Four supports hold a folded sheet lid over the drive housing on top of a ride machine. Each stands on a steel floor plate and meets the underside of the 2 mm lid 173 mm above it. The lid has a 6.6 mm hole over each support and is fixed from above with M6 × 12 screws, which service staff take out often. The supports stand 45 mm aside and 148 mm forward of the motor's axis, and 115 mm aside and 20 mm back. A fitter steadying himself may push the lid sideways with 100 N on one support. The housing is dry, and 48 supports are needed a year.

A plain round bar does this: 14 mm S235, sawn to 173 mm, drilled and tapped at one end, and welded upright to the floor plate. Folded brackets would need more cuts and bends for the same four points.

The side push bends the post most at its foot: 100 N × 173 mm = 17,300 N mm. A 14 mm bar has 269 mm³ there, so it works at 64 MPa. The diameter also leaves 4 mm of steel round the M6 thread.

The screw puts 10 mm of thread below the 2 mm lid, and I tap 14 mm deep so that it never bottoms. Cutting the thread in solid steel suits a lid that comes off often.

The model, in CadQuery:

```python
"""Lid post."""

import cadquery as cq

COVER_T = 2
HEAD_Z = 2290
LID_Z = 2485
POST_D = 14
SEAT_PLATE = 20
CORE = {3: 2.5, 4: 3.3, 5: 4.2, 6: 5, 8: 6.8, 10: 8.5, 12: 10.2, 16: 14}
PITCH = {3: 0.5, 4: 0.7, 5: 0.8, 6: 1, 8: 1.25, 10: 1.5, 12: 1.75, 16: 2}


def drilled(d, depth):
    """A blind hole with its drill's point, downward from the origin."""
    return (
        cq.Workplane("XZ")
        .polyline([(0, 0), (d / 2, 0), (d / 2, -depth), (0, -depth - 0.3 * d)])
        .close()
        .revolve(360, (0, 0, 0), (0, 1, 0))
    )


def tapped(m, depth):
    """A blind thread, downward from the origin."""
    thread = cq.Workplane("XY").circle(m / 2).extrude(-depth)
    return thread.union(drilled(CORE[m], depth + 3 * PITCH[m]))


WALL_Z = HEAD_Z + SEAT_PLATE


def make_lid_post():
    length = LID_Z - COVER_T - WALL_Z
    return (
        cq.Workplane("XY")
        .circle(POST_D / 2)
        .extrude(length)
        .cut(tapped(6, 14).translate((0, 0, length)))
    )


result = make_lid_post()
```
